Keep a 16 kg battery in its seat when the robot jolts: that is the whole job, in each of 200 robots built a year.

Datum is the centre of the battery's top face, 200 mm wide and 320 mm long. Two M6 threaded rods rise 171 mm ahead of and behind the centre. A strip of foam, 30 mm wide, 300 long and 5 thick, lies between battery and part and is to be squeezed by 1.5 mm, so the part's underside comes to rest 3.5 mm above the battery on nuts on the rods. The battery's two carrying handles run lengthwise, inner faces 37 mm either side of centre and 38 mm high; plugs begin 30 mm to one side. The deck's underside is 44 mm above the battery.

Design for a net lift of 160 N. It must come off with one spanner.

The part spans 342 mm between the rods and must pass between the handles. A flat strip 36 mm wide and 1.5 mm thick would bend far past yield: 160 N spread over the foam gives 7.7 N m, on 13.5 mm³ about 570 MPa. Folding the edges up to 16 mm makes a channel with 198 mm³, and the stress falls to about 40 MPa at the same thickness.

So it is laser-cut from 1.5 mm DC01 and folded twice. The web lies down, which gives the foam a flat face 30 mm wide between the bends, and the flanges point up into free space, away from the battery's paint. At 36 mm overall it clears the plugs by 12 mm.

Two 6.6 mm holes drop over the rods. The bar is 360 mm long, which leaves 9 mm beyond each hole's centre. It is zinc plated, since spanners and nuts would soon chip paint there.

CAD program (CadQuery, mm):

```python
"""Hold-down. The origin is the middle of its underside, 3.5 mm above the centre of the battery's top face; y runs along the battery, z up."""

import cadquery as cq

CLEAR = {3: 3.4, 4: 4.5, 6: 6.6}  # ISO 273 clearance holes
BATTERY_Y = 98
TRAY_T = 1.5
TIE_YS = (BATTERY_Y - 171, BATTERY_Y + 171)
HOLD_W, HOLD_H, HOLD_L = 36, 16, 360


def channel(width, height, length, t, radius):
    """A folded channel along y: the web lies on z = 0, the flanges rise."""
    inside = (
        cq.Workplane("XY", origin=(0, 0, t))
        .box(width - 2 * t, length, height, centered=(True, True, False))
        .edges("|Y and <Z")
        .fillet(radius)
    )
    return (
        cq.Workplane("XY")
        .box(width, length, height, centered=(True, True, False))
        .edges("|Y and <Z")
        .fillet(radius + t)
        .cut(inside)
    )


ties = (
    cq.Workplane("XY")
    .pushPoints([(0, y - BATTERY_Y) for y in TIE_YS])
    .circle(CLEAR[6] / 2)
    .extrude(HOLD_H)
)

result = channel(HOLD_W, HOLD_H, HOLD_L, TRAY_T, TRAY_T).cut(ties)
```
